The front flange of a small servo motor carries the front shaft bearing and bolts the motor to its machine. Distances run rearward from the mounting face. The machine has a 20 mm H7 bore, 3 mm deep, and two tapped M2.5 holes on a 33 mm circle, on one diagonal of a 28 mm square seat. A 6 × 13 × 5 mm bearing lies from 0 to 5 mm, with a shim and wave washer, together 1 mm high and up to 12.8 mm across, in front of it; the 6 mm shaft passes through and loads it with 52 N sideways. The 28 mm square body starts at 4 mm, with an 18 mm recess 1.6 mm deep; behind the two mounting holes its corners are cut away for the screws' heads, to 2.55 mm radius about centres on a 33.4 mm circle; on the other diagonal it has one 2 mm peg, 1 mm high, on a 24 mm circle, and two M2 screws on a 32 mm circle whose tips stop at 0.5 mm. Dry air, 20,000 a year.

Everything here must share one axis: machine bore, bearing and body. I die-cast the flange in A380 with its square outline to size, at 1.5° of draft, and machine the fits, their faces and the holes. The pilot is turned first, then the bearing seat and rear spigot are turned on the finished pilot.

The plate is 4 mm thick, so the M2 screws get 3.5 mm of thread. The pilot stands 2 mm forward, and I use its depth: the 13.01 mm seat runs 1 mm past the mounting face to hold shim and washer, which leaves a 1 mm floor. The shaft hole of 7.2 mm clears the shaft by 0.6 mm all round.

At the rear a 17.96 mm spigot, 1.4 mm high, enters the body's recess without touching bottom, and the seat keeps about 2.5 mm of wall inside it. The peg's hole is 2.1 mm, so the peg sets the angle and leaves centring to the spigot. The mounting holes are 2.9 mm.

CAD program (build123d, mm):

```python
"""Front flange."""

import math
from build123d import *

FRAME = 28
FLANGE_T = 4
CORNER_R = 2
FLANGE_DRAFT = 1.5  # its sides stay as cast
PILOT_D, PILOT_H = 20, 2
SHAFT_HOLE_D = 7.2
MOUNT_PCD, MOUNT_D, MOUNT_ANGLES = 33, 2.9, (45, 225)  # two M2.5 mounting screws on one diagonal
TIE_PCD, TIE_ANGLES = 32, (135, 315)  # two M2 tie screws on the other
SPIGOT_D, SPIGOT_H = 18, 1.4
SPIGOT_PLAY = 0.04  # turned spigots in bored recesses
DOWEL_PCD, DOWEL_D, DOWEL_H, DOWEL_PLAY = 24, 2, 1, 0.1  # a peg on the body clocks the flange once the spigot has entered
EDGE = 0.3  # lead-in chamfers
HOLE_CHAMFER = 0.2
M2 = 2
SEAT_D = 13.01  # H7
WAVE_H = 0.8
SHIM_T = 0.2
FRONT_BEARING_AT = 0
FLIPPED = Rot(180, 0, 0)


def polar(radius, angle):
    return radius * math.cos(math.radians(angle)), radius * math.sin(math.radians(angle))


def on_circle(diameter, angles):
    return [polar(diameter / 2, angle) for angle in angles]


def half_section(points):
    """The section of a round piece, from (diameter, z) pairs."""
    with BuildSketch(Plane.XZ) as section:
        Polygon(*[(d / 2, z) for d, z in points], align=None)
    return section.sketch


MOUNT_HOLES = on_circle(MOUNT_PCD, MOUNT_ANGLES)
TIE_HOLES = on_circle(TIE_PCD, TIE_ANGLES)
DOWEL_SPOT = polar(DOWEL_PCD / 2, TIE_ANGLES[1])


def flange_bore():
    """Shaft hole, washer's floor and bearing seat, from front to rear."""
    floor, mouth = FRONT_BEARING_AT - WAVE_H - SHIM_T, FLANGE_T + SPIGOT_H
    return [(SHAFT_HOLE_D, -PILOT_H), (SHAFT_HOLE_D, floor), (SEAT_D, floor), (SEAT_D, mouth - EDGE), (SEAT_D + 2 * EDGE, mouth)]


mouth, spigot = FLANGE_T + SPIGOT_H, SPIGOT_D - SPIGOT_PLAY
with BuildPart() as flange:
    with BuildSketch(Plane.XY.offset(FLANGE_T)):
        RectangleRounded(FRAME, FRAME, CORNER_R)
    extrude(amount=-FLANGE_T, taper=FLANGE_DRAFT)
    revolve(half_section([(0, -PILOT_H), (PILOT_D - 2 * EDGE, -PILOT_H), (PILOT_D, EDGE - PILOT_H), (PILOT_D, FLANGE_T / 2),
                          (spigot, FLANGE_T / 2), (spigot, mouth - EDGE), (spigot - 2 * EDGE, mouth), (0, mouth)]), Axis.Z)
    revolve(half_section([(0, -PILOT_H), *flange_bore(), (0, mouth)]), Axis.Z, mode=Mode.SUBTRACT)
    for holes, d in ((MOUNT_HOLES, MOUNT_D), (TIE_HOLES, M2)):
        with Locations(*[Pos(*hole) * FLIPPED for hole in holes]):
            CounterSinkHole(d / 2, d / 2 + HOLE_CHAMFER, counter_sink_angle=90)
    with Locations((*DOWEL_SPOT, FLANGE_T)):
        CounterSinkHole((DOWEL_D + DOWEL_PLAY) / 2, DOWEL_D / 2 + EDGE, DOWEL_H + 0.5, 90)

result = flange.part
```
